One ear of a toy robot's helmet wears a headset: an ear cup with a microphone on a boom. It is only for looks. When the toy falls flat on that side the arm lands first, but the boom can still catch on a hand or a table's edge.

- The helmet's ear ends in a nearly flat face of about 8 mm, 22.3 mm from the helmet's axis. The cheek below and in front has a radius of 18.6 mm.
- In the middle of that face is a square hole of 2.9 mm, standing on its corner, through a 1.5 mm wall. The helmet's front and rear halves meet across it.
- The boom points forward and 45 degrees down, and must stay that way.
- The microphone should sit about 20 mm from the ear's centre, close to the cheek without touching it.
- A child may pull with 67 N. No stiff point may stick out.
- 100,000 a year.

A rigid boom would snap or poke, so the whole headset is one moulding in soft TPU that bends aside and comes back.

The helmet's halves close round it, which saves a fastener. A square peg of 2.8 mm fills the hole, with a flange of 5.8 mm behind the wall. The hole stands on its corner and the peg's sides lie along the boom, so the boom can only sit at 45 degrees. The square also fits with the boom pointing up or back, so whoever puts it in must turn it forward and down before the halves close. At 67 N the peg sees 67 / 7.84 = 8.5 MPa, which TPU can take. Whether the soft flange could squeeze through the hole has to be tested.

The ear cup is an oval of 15 by 10 mm, 3.8 mm thick, with well-rounded edges. The boom is 3.4 mm thick and curves inward by 6 mm to a 4.4 mm ball, which clears the cheek by about 2 mm.

Cup, boom and peg share one middle plane. The mould parts there, and the cup's sides slope away from it, so no slides are needed.

CAD program (build123d, mm):

```python
"""Headset. Ear cup, boom and microphone, lying flat; the boom runs toward +y."""

import math
from build123d import *

WALL = 1.5
DRAFT = 1
FLANGE = 1.4
EAR_PEG = 2.8
EAR_FLANGE_D = 5.8
EAR_CAP_T = 3.6
CUP = (15, 10)
CUP_AT = 4.5
BOOM = [(1.8, 9), (0.6, 15), (-4.2, 19.6)]
BOOM_D = 3.4
MIC_D = 4.4


def level(axis, at=0):
    """The sketch plane across an axis. Its coordinates are (y, z), (x, z) or (x, y)."""
    return {"x": Plane.YZ.offset(at), "y": Plane.XZ.offset(-at), "z": Plane.XY.offset(at)}[axis]


def rect(u0, u1, v0, v1, radius=0):
    return [(u0, v0, radius), (u1, v0, radius), (u1, v1, radius), (u0, v1, radius)]


def outline(corners, inset=0):
    """A sketch through corners (u, v) or (u, v, radius), moved inward by inset."""
    points = [Vector(*corner[:2]) for corner in corners]
    way = math.copysign(1, sum(p.cross(q).Z for p, q in zip(points, points[1:] + points[:1])))
    moved, radii = [], []
    for before, here, after, corner in zip(points[-1:] + points, points, points[1:] + points[:1], corners):
        a, b = (Vector(0, 0, way).cross(side.normalized()) for side in (here - before, after - here))
        moved.append(here + (a + b) * (inset / (1 + a.dot(b))))
        radius = corner[2] if len(corner) > 2 else 0
        radii.append(radius and max(radius - inset * math.copysign(1, a.cross(b).Z * way), 0.5))
    with BuildSketch() as sketch:
        with BuildLine():
            FilletPolyline(*(moved if way > 0 else moved[::-1]), radius=radii if way > 0 else radii[::-1], close=True)
        make_face()
    return sketch.sketch


def slot(centre, length, width, angle=0):
    with BuildSketch() as sketch:
        with Locations(centre):
            SlotOverall(length, width, rotation=angle)
    return sketch.sketch


def pad(axis, shape, start, end, inset=0, edge=0, slope=DRAFT):
    """Corners or a sketch, raised along an axis from start to end with draft and a rounded top edge. With inset: the room inside it."""
    with BuildPart() as part:
        extrude(outline(shape, inset) if isinstance(shape, list) else shape, amount=abs(end - start) - inset, dir=(0, 0, 1))
        if slope:
            draft(part.faces().sort_by(Axis.Z)[1:-1], Plane.XY, slope)
        if edge - inset > 0.25:
            fillet(part.faces().sort_by(Axis.Z)[-1].edges(), edge - inset)
        if (end > start) == (axis == "y"):
            mirror(about=Plane.XY, mode=Mode.REPLACE)
    return level(axis, start) * part.part


def prism(axis, corners, start=-100, end=100, inset=0):
    """An outline run straight through."""
    return pad(axis, outline(corners, inset), start, end, slope=0)


def turned(axis, centre, corners):
    """A body of revolution from corners (radius, place along the axis)."""
    with BuildPart() as part:
        revolve(Plane.XZ * outline([(r, -h if axis == "y" else h, *rest) for r, h, *rest in corners]), Axis.Z)
    return level(axis).location * Pos(*centre) * part.part


def ear_peg():
    """The square peg and flange that the helmet's seam traps; x runs outward from the ear's face."""
    with BuildPart() as part:
        add(prism("x", rect(-EAR_PEG / 2, EAR_PEG / 2, -EAR_PEG / 2, EAR_PEG / 2), -WALL - 0.5, 0.5))
        face, back = -WALL - 0.1, -WALL - FLANGE
        add(turned("x", (0, 0), [(0, face), (EAR_FLANGE_D / 2, face - 0.15), (EAR_FLANGE_D / 2, back + 0.1), (1, back), (0, back)]))
    return part.part


with BuildPart() as part:
    add(pad("x", slot((CUP_AT, 0), *CUP), 0, EAR_CAP_T + 0.2, edge=2.4, slope=0))
    add(prism("y", [(0, 0), (0.15, -8), (EAR_CAP_T, -8), (EAR_CAP_T + 0.15, 0), (EAR_CAP_T, 8), (0.15, 8)]), mode=Mode.INTERSECT)
    with BuildLine() as boom:
        ThreePointArc(*BOOM)
    with BuildSketch(Plane(boom.line @ 0, z_dir=boom.line % 0)):
        Circle(BOOM_D / 2)
    sweep()
    with Locations(BOOM[-1]):
        Sphere(MIC_D / 2)
    add(ear_peg())

result = part.part
```
